- Frames a touch screen on the sloping back of a robot's shoulder.
- Datum: floor under mid-axle; y forward, z up. The frame's face is centred at y −161, z 465 and looks backward, tipped 15° up.
- Screen: 121 × 76 × 7, lit area 110 × 63, taped in from behind.
- Shoulder: formed ABS shell with a window of 127 × 78. Its back surface lies at y −169 at z 415, −159 at z 456 and −139 at z 493, and curves away to the sides.
- A rubber edge seal on the lift-off cover passes under the screen at about z 417. It needs a smooth surface near y −172 that runs out into the shoulder at the sides.
- Finger pressure; wiped with disinfectant.
- 200 a year.

A flat screen has to sit on a surface that curves both ways. Sintered PA12 lets the back of the frame copy the shell, less a 0.1 glue line, at no tooling cost.

The face is 135 × 87, so it laps the shell's window by 4 at the sides and 4.5 above and below. A lip 2 thick leaves exactly the lit 110 × 63 open. Behind it a pocket of 121.6 × 76.6 places the screen, with 0.3 of play all round. The outer edge is rounded to 1.5 for wiping.

The frame's lower edge would leave a step where the seal runs. An apron from z 408 to 425 therefore carries its back line on at y −172 and runs out to x ±96 in curves of 30, to give the rubber one continuous surface. Cut off at x ±88, it would end bluntly, about 2 proud of the shell at the seal's height, and the seal's bulb, squeezed by only 1.6, would have next to no pressure left beyond the step. At x ±96 it stands 0.7 proud at z 417 and thins out to nothing by about z 412. Once the frame is glued on, these thin ends are rubbed down flush along the seal's line.

The part in CadQuery (millimetres):

```python
"""Screen bezel."""

import math
import cadquery as cq

TRACK = 460
BOND = 0.1
SHOULDER_TOP = 505
SCREEN_SLOPE = 75
SHOULDER = ((232, 146, -180, -20, 162), (350, 140, -174, -20, 152), (415, 136, -169, -20, 143), (456, 131, -159, -15, 133),
            (478, 119, -151, -10, 123), (493, 102, -139, -5, 112), (502, 83, -122, 0, 99), (SHOULDER_TOP, 68, -102, 5, 86)), (3, 2.4)
APRON, APRON_W, APRON_ZS, APRON_CORNER = ((100, -146), (70, -172)), 192, (408, 425), 30  # under the bezel, where the seal runs; its thin ends are rubbed down once glued
SCREEN_AT = cq.Location((0, -161, 465), (SCREEN_SLOPE, 0, 0))  # middle of the bezel's face
SCREEN_W = 121
SCREEN_H = 76
LIT_W = 110
LIT_H = 63
BEZEL_RIM, BEZEL_LIP, BEZEL_CORNER = 5.5, 2, 8


def both_sides(points):
    """A right half and its mirror image, in order round the outline."""
    return [*points, *((-x, y) for x, y in reversed(points) if x)]


def rounded(width, height, corner):
    return cq.Sketch().rect(width, height).vertices().fillet(corner)


def eased(rows, count):
    """Rows at even steps, on curves that pass through the given ones and never overshoot them."""
    steps = [math.hypot(b[0] - a[0], max(abs(b[1] - a[1]), abs(b[2] - a[2]))) ** 0.7 for a, b in zip(rows, rows[1:])]
    rates = [[(v - u) / h for u, v in zip(a, b)] for a, b, h in zip(rows, rows[1:], steps)]
    slopes = [rates[0], *([2 * p * q / (p + q) if p * q > 0 else 0 for p, q in zip(a, b)] for a, b in zip(rates, rates[1:])), rates[-1]]
    out = []
    for i in range(count):
        s, k = i * sum(steps) / (count - 1), 0
        while k < len(steps) - 1 and s > steps[k]:
            s, k = s - steps[k], k + 1
        t, h = s / steps[k], steps[k]
        out.append([(1 + 2 * t) * (1 - t) ** 2 * a + t * (1 - t) ** 2 * h * p + t * t * (3 - 2 * t) * b + t * t * (t - 1) * h * q
                    for a, b, p, q in zip(rows[k], rows[k + 1], slopes[k], slopes[k + 1])])
    return out


def outline(row, fullness, count=48):
    """Points round one row, clockwise from its front; a fullness of 2 is an ellipse, 4 a full oval."""
    z, half, back, widest, front = row
    points = []
    for k in range(count):
        across, ahead = math.sin(2 * math.pi * k / count), math.cos(2 * math.pi * k / count)
        n = fullness[ahead > 0]
        r = (abs(across) ** n + abs(ahead) ** n) ** (-1 / n)
        y = widest + (front - widest if ahead > 0 else widest - back) * r * ahead
        points.append(cq.Vector(half * r * across, y, z))
    return points


def closed_curve(points):
    return cq.Wire.assembleEdges([cq.Edge.makeSpline(points, periodic=True, parameters=list(range(len(points) + 1)))])


def skin(form, depth=0.0):
    """The solid that a form's rows enclose, or what is left of it at a depth under its surface."""
    rows, fullness = form
    net = [outline(row, fullness) for row in eased(rows, 24)]
    up = cq.Vector(0, 0, 1)
    sections = []
    for i, ring in enumerate(net):
        points = []
        for k, p in enumerate(ring):
            if i == len(net) - 1:
                inward = up * -1
            else:
                rise = (net[i + 1][k] - p).normalized() + (p - net[i - 1][k]).normalized() if i else up
                inward = (ring[(k + 1) % len(ring)] - ring[k - 1]).cross(rise).normalized()
            points.append(p + inward * depth)
        sections.append(closed_curve(points))
    return cq.Solid.makeLoft(sections)


face = cq.Plane(SCREEN_AT)
apron = (
    cq.Workplane("XY", origin=(0, 0, APRON_ZS[0]))
    .polyline(both_sides(APRON)).close()
    .extrude(APRON_ZS[1] - APRON_ZS[0])
    .edges("|Z and <Y").fillet(APRON_CORNER)
    .intersect(
        cq.Workplane("XY", origin=(0, 0, APRON_ZS[0]))
        .rect(APRON_W, TRACK)
        .extrude(APRON_ZS[1] - APRON_ZS[0])
    )
)
lit = cq.Workplane(face).placeSketch(rounded(LIT_W, LIT_H, 1)).extrude(-BEZEL_LIP)
screen = (
    cq.Workplane(face).workplane(offset=-BEZEL_LIP)
    .placeSketch(rounded(SCREEN_W + 0.6, SCREEN_H + 0.6, 3))
    .extrude(-60)
)
bezel = (
    cq.Workplane(face)
    .placeSketch(rounded(SCREEN_W + 2 * BEZEL_RIM + 3, SCREEN_H + 2 * BEZEL_RIM, BEZEL_CORNER))
    .extrude(-60)
    .faces("<Y").edges().fillet(1.5)
    .union(apron)
    .cut(cq.Workplane(obj=skin(SHOULDER, -BOND)))
    .cut(lit)
    .cut(screen)
)

result = bezel
```
